The middle section of a hobby servo's case joins a bottom cover at z = 3 mm to a top cover at 23.5 and must pass a 41 x 20.5 cut-out. With x and y measured from its centre and z from the servo's bottom face, it holds a 15.5 mm motor hung from z = 21.3 at x = -9.8 (4 mm boss, M1.6 screws at y = ±6), a 3 mm bush for a gear pin at x = -1.55, a second pin at -10.7, and at 9.7 an 11 mm square potentiometer whose 3 mm shaft rises through a 5 x 9 x 3 ball bearing standing on z = 26.2 and loaded sideways with 211 N. A wheel of 7.07 radius turns round the first pin from z = 23.7 and meshes with the motor's pinion, which ends at 25.2, while the second pin's gear is a bell bored 7 mm from z = 25.05 to 28.95; four 2 mm case screws pass at ±17.5 by ±7.5, and 30,000 are needed a year. The potentiometer's front lies at z = 20.5, with a 4.5 mm bush 2 mm high, and its lug takes a 2 mm screw at x = 2. A circuit board 17.4 mm wide and 0.8 thick lies under ledges at z = 4.5, and the lead leaves through the +x end wall in a rubber grommet, whose 5.6 x 2.8 mm neck is centred on z = 3.1.

Everything hangs on one 1.5 mm deck, so I mould the section in PBT-GF30, which is stiff and holds its size. The mould opens at the lower seam. With 0.55° of draft the body grows from 40 x 20 at the top to 40.4 x 20.4 there, which still passes the cut-out.

The bearing is pressed onto a hollow post of 5.02 mm. Where it sits down, 211 N x 1.5 mm / 9.8 mm³ gives about 32 MPa. Below, the post widens to a 7.8 mm cone with four gussets. The cone stays 0.3 mm clear of the wheel.

A 6.4 mm tower roofs the motor's pinion and carries the second pin, with at least 0.3 mm to the bell. It is cut away 0.2 mm outside the wheel's circle, so the wheel drops past and meets the pinion. The long screw holes are cored from both ends and are narrowest, 2.2 mm, halfway.

CAD program (CadQuery, mm):

```python
"""Middle case."""

import math
import cadquery as cq

LENGTH = 40
WIDTH = 20
CORNER_R = 1.3
LOWER_SEAM, UPPER_SEAM, SEAM_BREAK = 3, 23.5, 0.1
WALL, ROOM_R, DRAFT, SHUT_OFF = 1.2, 0.3, 0.55, 4
SLOPE = math.tan(math.radians(DRAFT))
FLARE = (UPPER_SEAM - LOWER_SEAM) * SLOPE  # what the draft adds to each side at the lower seam
OUTPUT_X = 9.7
CENTRE_X = OUTPUT_X - 11.25
OUTER_X = CENTRE_X - 9.15
MOTOR_X = CENTRE_X - 8.25  # nearer than the outer pin, so that the first wheel drops past that pin's tower
DECK_T = 1.5
LIP_T = 0.9
REGISTER_PLAY = 0.01
LEAD_IN = 0.3
END_LIP_L, SIDE_LIP_L, LIP_H = 10, 29, 1
GUIDE_X, GUIDE_H = -8.5, 2.2  # from here on the side lips stand higher, and centre the top cover before the pins reach their seats
SCREW_X, SCREW_Y, COLUMN_R = 17.5, 7.5, 2.05
CLEAR_D = 2.2
PILOT_D = 1.7
LEDGE_XS = (0, 11.5)
LEDGE_W = 1
LEDGE_T = 0.8
MESH_1 = (0.3, 20, (9, 0.45), (46, -0.45))  # the finest hob is module 0.3, so not module 0.25
SEAT_L = 1.5
SEAT_PROUD = 0.2
SEAT_BOSS_WALL = 1
DECK_SEAT = (3, 1.57)
TOWER_HOLE_D = 1.57  # the outer pin is pressed into it
WHEEL_1_W = 1
BELL_DEPTH = 3.9
WHEEL_GAP = 0.35  # between wheels that overlap; more than the end play
GEAR_1_Z = UPPER_SEAM + SEAT_PROUD
GEAR_2_Z = GEAR_1_Z + WHEEL_1_W + WHEEL_GAP
TOWER_TOP_Z = GEAR_2_Z + BELL_DEPTH
TOWER_D, TOWER_BOSS_D, TOWER_ROOM_Z, TOWER_ROOF_Z, TOWER_GAP = 6.4, 3.6, 25.6, 26.5, 0.2
OUTPUT_Z = 26.2
LOWER_BEARING = (5, 9, 3)  # MR95
POST_D = LOWER_BEARING[0] + 0.02
POST_FOOT_D = 5.6
POST_BORE_D = 3.3
POST_BASE_D, GUSSET_SPAN, GUSSET_T, GUSSET_H, GUSSET_END_H, GUSSET_ANGLE = 7.8, 16, 0.9, 2.4, 0.6, 45  # the post's cone and gussets keep outside the first wheel's circle
MOTOR_D = 15.5
MOTOR_Z = 21.3
MOTOR_BOSS_D = 4
MOTOR_SEAT_D = MOTOR_BOSS_D + 0.02
MOTOR_SCREW_Y = 6
MOTOR_SCREW_D = 1.6
MOTOR_HEAD_D = 3.2
MOTOR_HEAD_H = 1.3
CRADLE_T, CRADLE_Z, CRADLE_ARC, CRADLE_GAP = 1, 13, 100, 6
POT_Z, POT_W, POT_H, POT_BUSH_D, POT_BUSH_H = 20.5, 11, 4.3, 4.5, 2
POT_LUG_X, POT_LUG_W, POT_LUG_T = -7.7, 4, 1
POT_SCREW_L = 6
BOARD_Z = 3.7
BOARD_T = 0.8
WIRE_D = 1.2
LEAD_Z = BOARD_Z - WIRE_D / 2
NECK_W = 5.6
NECK_H = 2.8
SQUEEZE = 0.15
CORNERS = [(sx * SCREW_X, sy * SCREW_Y) for sx in (-1, 1) for sy in (-1, 1)]


def wheel(mesh):
    return *mesh[:2], *mesh[3]


def tip_d(gear):
    """The pinions are topped, so that their teeth keep a land."""
    module, _, teeth, shift = gear
    return module * (teeth + 2 + 2 * shift - (0.2 if shift > 0 else 0))


def level(z, x=0, y=0):
    return cq.Workplane("XY", origin=(x, y, z))


def half_section(points, x=0, y=0):
    """Half of the section of something round: (radius, z) about an upright axis at x, y."""
    return cq.Workplane("XZ", origin=(x, y, 0)).polyline(points).close()


def room(mouth_z, end_z, grow, column_r):
    """The drafted room between the walls, less the four screw columns, which are column_r round at its mouth."""
    columns = (
        cq.Sketch()
        .push([(x + math.copysign(column_r, x), y + math.copysign(column_r, y)) for x, y in CORNERS])
        .rect(4 * column_r, 4 * column_r)
        .reset()
        .vertices()
        .fillet(column_r)
    )
    return (
        level(mouth_z)
        .rect(LENGTH - 2 * WALL + 2 * grow, WIDTH - 2 * WALL + 2 * grow)
        .extrude(end_z - mouth_z, taper=DRAFT)
        .cut(level(mouth_z).placeSketch(columns).extrude(end_z - mouth_z, taper=-DRAFT))
        .faces(">Z")
        .edges()
        .fillet(ROOM_R)
    )


def pinion_room():
    """The seat of the motor's boss in the deck, and the room for its pinion in the tower."""
    r, taper = MOTOR_SEAT_D / 2, (TOWER_ROOM_Z - UPPER_SEAM) * math.tan(math.radians(SHUT_OFF))
    return half_section([(0, MOTOR_Z), (r + LEAD_IN, MOTOR_Z), (r, MOTOR_Z + LEAD_IN), (r, UPPER_SEAM), (r - taper, TOWER_ROOM_Z), (0, TOWER_ROOM_Z)], MOTOR_X).revolve()


def grommet_notch():
    return (
        cq.Workplane("YZ", origin=(LENGTH / 2 - WALL - 0.2, 0, LEAD_Z))
        .rect(NECK_W - 2 * SQUEEZE, NECK_H - 2 * SQUEEZE)
        .extrude(2 * WALL)
        .edges("|X")
        .fillet(0.6)
    )


under_deck = UPPER_SEAM - DECK_T
outline = cq.Sketch().rect(LENGTH + 2 * FLARE, WIDTH + 2 * FLARE).vertices().fillet(CORNER_R + FLARE)
case = (
    level(LOWER_SEAM)
    .placeSketch(outline)
    .extrude(UPPER_SEAM - LOWER_SEAM, taper=DRAFT)
    .faces(">Z")
    .edges()
    .chamfer(SEAM_BREAK)
)

# The room under the gear deck, with four ribs whose ends are the board's ledges
case = case.cut(room(LOWER_SEAM, under_deck, FLARE, COLUMN_R))
case = case.union(
    level(under_deck)
    .pushPoints([(x, side * (WIDTH / 2 - WALL - 0.2)) for x in LEDGE_XS for side in (-1, 1)])
    .rect(LEDGE_W + 2 * FLARE, 2 * LEDGE_T)
    .extrude(-(under_deck - BOARD_Z - BOARD_T), taper=DRAFT)
)

# Lips all round register the top cover, and lean as its walls do
lip_x, lip_y = (size / 2 - WALL - REGISTER_PLAY - LIP_T / 2 for size in (LENGTH, WIDTH))
end_lips = level(UPPER_SEAM).pushPoints([(-lip_x, 0), (lip_x, 0)]).rect(LIP_T, END_LIP_L).extrude(LIP_H, taper=DRAFT)
case = case.union(end_lips).faces(">Z").edges("<X or >X").chamfer(LEAD_IN)
side_lips = (
    level(UPPER_SEAM)
    .pushPoints([(0, -lip_y), (0, lip_y)])
    .rect(SIDE_LIP_L, LIP_T)
    .extrude(GUIDE_H, taper=DRAFT)
    .cut(level(UPPER_SEAM + LIP_H, GUIDE_X - LENGTH).box(LENGTH, WIDTH, GUIDE_H, centered=(False, True, False)))
)
case = (
    case.union(side_lips)
    .edges("|X")
    .filter(lambda e: e.Center().z > UPPER_SEAM + LIP_H - 0.01 and abs(e.Center().y) > lip_y + 0.1)
    .chamfer(LEAD_IN)
)

# Motor seat, cradle, and the boss under the centre pin
seat_h = under_deck - MOTOR_Z
case = (
    case.union(level(MOTOR_Z, MOTOR_X).slot2D(2 * MOTOR_SCREW_Y + MOTOR_HEAD_D + WALL, MOTOR_HEAD_D + WALL, 90).extrude(seat_h))
    .union(level(MOTOR_Z, MOTOR_X).circle(TOWER_D / 2 + 1.5).extrude(seat_h))
    .union(level(MOTOR_Z, CENTRE_X).circle(DECK_SEAT[0] / 2 + SEAT_BOSS_WALL).extrude(seat_h))
)
spread = math.radians(CRADLE_ARC / 2)
cradle = (
    cq.Sketch()
    .push([(MOTOR_X, 0)])
    .circle(MOTOR_D / 2 + 0.1 + CRADLE_T + 0.2)
    .circle(MOTOR_D / 2 + 0.1, mode="s")
    .reset()
    .polygon([(MOTOR_X, 0), (MOTOR_X + WIDTH, -WIDTH * math.tan(spread)), (MOTOR_X + WIDTH, WIDTH * math.tan(spread)), (MOTOR_X, 0)], mode="i")
    .rect(LENGTH, CRADLE_GAP, mode="s")
)
case = case.union(level(under_deck).placeSketch(cradle).extrude(-(under_deck - CRADLE_Z), taper=DRAFT))

# The tower roofs the motor pinion and carries the outer pin. It keeps outside the first wheel's circle, and the pinion looks out there
tower = (
    cq.Sketch()
    .push([(OUTER_X, 0)])
    .circle(TOWER_D / 2)
    .reset()
    .push([(CENTRE_X, 0)])
    .circle(tip_d(wheel(MESH_1)) / 2 + TOWER_GAP, mode="s")
    .reset()
)
case = (
    case.union(level(UPPER_SEAM).placeSketch(tower).extrude(TOWER_ROOF_Z - UPPER_SEAM, taper=DRAFT))
    .union(level(TOWER_ROOF_Z, OUTER_X).circle(TOWER_BOSS_D / 2).extrude(TOWER_TOP_Z - TOWER_ROOF_Z))
    .cut(level(TOWER_ROOF_Z, OUTER_X).circle(TOWER_HOLE_D / 2).extrude(TOWER_TOP_Z - TOWER_ROOF_Z))
    .cut(pinion_room())
    .cut(level(GEAR_1_Z - SEAT_L, CENTRE_X).circle(DECK_SEAT[0] / 2).extrude(SEAT_L))
    .copyWorkplane(level(UPPER_SEAM))
    .pushPoints([(MOTOR_X, side * MOTOR_SCREW_Y) for side in (-1, 1)])
    .cboreHole(MOTOR_SCREW_D + 0.2, MOTOR_HEAD_D + 0.2, MOTOR_HEAD_H, UPPER_SEAM - MOTOR_Z)
)

# Hollow post for the lower bearing, on a cone with four gussets and braced to both side walls, with the potentiometer's socket under it
case = case.union(level(POT_Z + 0.3, OUTPUT_X).box(LEDGE_T, WIDTH - WALL, under_deck - POT_Z, centered=(True, True, False)))
post_r, post_top, bush_r = POST_D / 2, OUTPUT_Z + LOWER_BEARING[2], POT_BUSH_D / 2 + 0.05
post = half_section([(0, POT_Z + 0.1), (bush_r + WALL, POT_Z + 0.1), (bush_r + WALL, UPPER_SEAM), (POST_BASE_D / 2, UPPER_SEAM), (POST_FOOT_D / 2, OUTPUT_Z),
                     (post_r, OUTPUT_Z), (post_r, post_top - LEAD_IN), (post_r - 0.15, post_top), (0, post_top)], OUTPUT_X).revolve()
ridge_z, end_r = UPPER_SEAM + GUSSET_H, GUSSET_SPAN / 2 + ROOM_R
gussets = (
    level(UPPER_SEAM, OUTPUT_X)
    .slot2D(GUSSET_SPAN, GUSSET_T, -GUSSET_ANGLE)
    .extrude(GUSSET_H, taper=DRAFT)
    .union(level(UPPER_SEAM, OUTPUT_X).slot2D(GUSSET_SPAN, GUSSET_T, GUSSET_ANGLE).extrude(GUSSET_H, taper=DRAFT))
    .cut(half_section([(POST_FOOT_D / 2, ridge_z), (end_r, UPPER_SEAM + GUSSET_END_H), (end_r, ridge_z)], OUTPUT_X).revolve())
)
case = case.union(post).union(gussets)
deck = case.faces("|Z").filter(lambda f: abs(f.Center().z - UPPER_SEAM) < 0.01)
case = deck.wires(cq.selectors.NearestToPointSelector((OUTPUT_X, 0, UPPER_SEAM))).edges().fillet(ROOM_R)
case = case.cut(
    half_section([(0, POT_Z), (bush_r + LEAD_IN, POT_Z), (bush_r, POT_Z + 0.4), (bush_r, POT_Z + POT_BUSH_H + 0.1), (POST_BORE_D / 2 + 0.07, POT_Z + POT_BUSH_H + 0.1),
                  (POST_BORE_D / 2, post_top), (0, post_top)], OUTPUT_X).revolve()
)

# Cheeks that keep the potentiometer from turning, and the boss for its screw
case = case.union(
    level(under_deck)
    .pushPoints([(OUTPUT_X - 1, side * (POT_W / 2 + 0.15 + CRADLE_T / 2)) for side in (-1, 1)])
    .rect(4, CRADLE_T)
    .extrude(-3)
)
lug_z = POT_Z - POT_H + POT_LUG_T
lug_x = OUTPUT_X + POT_LUG_X
case = case.union(
    half_section([(0, lug_z), (POT_LUG_W / 2 - 0.1, lug_z), (POT_LUG_W / 2, under_deck), (0, under_deck)], lug_x).revolve()
).cut(level(lug_z, lug_x).circle(PILOT_D / 2).extrude(POT_SCREW_L - POT_LUG_T + 0.5))

# Screw holes, cored from both ends, and the upper half of the grommet's notch
waist = (LOWER_SEAM + UPPER_SEAM) / 2
for x, y in CORNERS:
    case = case.cut(
        half_section([(0, LOWER_SEAM), (CLEAR_D / 2 + FLARE / 2, LOWER_SEAM), (CLEAR_D / 2, waist), (CLEAR_D / 2 + FLARE / 2, UPPER_SEAM), (0, UPPER_SEAM)], x, y).revolve()
    )
case = case.cut(grommet_notch())

result = case
```
